On a rotary cutter for plaster and masonry, 1,880 of these a year each carry one bought pick, which must spin freely and come out by hand on site. The pick has a 14 mm shank, 27 mm long, a 26 mm shoulder with 29 mm of head in front, and a groove 22.3 mm behind the shoulder for a 20 mm clip. Measured from a point on the seat, its tip stands 18 mm ahead and 42.7 mm high, with its axis at 40° to the seat; the seat is either a steel drum of 172 mm diameter or the flat top of a steel chain link, which runs from 12.9 mm behind that point to 22.5 mm ahead. A jammed pick takes 7.7 kN at its tip, with shocks and constant grit.

This number a year pays for a forging die, and a forged block of quenched and tempered 42CrMo4 stands up to shocks and grit. The shape is a round sleeve with a foot that runs forward and down to the seat, drafted by 5° so that it leaves the die. It is then faced and bored.

The bore is 14.3 mm, so the shank has 0.3 mm to spin in, with a small lead-in. The sleeve is 22 mm long, which leaves 0.3 mm before the clip. Its wall is 6.9 mm at the front, where the shoulder bears, and 4.9 mm at the back.

The foot covers 12.7 mm behind the seat's point to 16 mm ahead, so it stays on the link's flat. On the drum's curve the flat foot stands off by 1.5 mm at its toe and 0.9 mm at its tail, and the bead's legs are made longer by that gap. It is welded along its toe and both sides. For this the holder is preheated to about 250 °C, and so is the link where it goes on one, since both are of 42CrMo4, which cracks beside a bead laid cold. It is welded with low-hydrogen wire and cooled slowly. The tail stays open for the clip, which clears the seat by about 1 mm.

The part in CadQuery (millimetres):

```python
"""Pick holder, drawn from the middle of its front face, with z along the bore toward the pick's tip; holder_pose gives that place from the seat's point."""

import math
import cadquery as cq

LEAD = 0.8  # lead-in chamfer of the bore
PICK_HEAD = 29
HOLDER_R, HOLDER_L, HOLDER_BORE, HOLDER_DRAFT = 14, 22, 14.3, 5
RAKE = 40
TIP_AHEAD = 18
TIP_HIGH = 42.7


def holder_pose():
    """From a holder's seat (x the way of cutting, z outward) to the middle of its face (z toward the pick's tip)."""
    tip = cq.Location((TIP_AHEAD, 0, TIP_HIGH), (0, 90 - RAKE, 0))
    return tip * cq.Location((0, 0, -PICK_HEAD))


def holder_section(wp, r):
    """Round over the bore, with a foot that runs down to the seat."""
    return (
        wp.moveTo(0, r)
        .threePointArc((-r, 0), (0, -r))
        .lineTo(4 * HOLDER_R, -r)
        .lineTo(4 * HOLDER_R, r)
        .close()
    )


def holder_blank():
    back_r = HOLDER_R - HOLDER_L * math.tan(math.radians(HOLDER_DRAFT))
    front = holder_section(cq.Workplane("XY"), HOLDER_R)
    blank = holder_section(front.workplane(offset=-HOLDER_L), back_r).loft(ruled=True)
    below_seat = (
        cq.Workplane(cq.Plane(holder_pose().inverse))
        .rect(8 * HOLDER_R, 8 * HOLDER_R)
        .extrude(-4 * HOLDER_R)
    )
    return blank.cut(below_seat)


result = (
    holder_blank()
    .faces(">Z")
    .workplane(origin=(0, 0, 0))
    .cskHole(HOLDER_BORE, HOLDER_BORE + 2 * LEAD, 90)
)
```
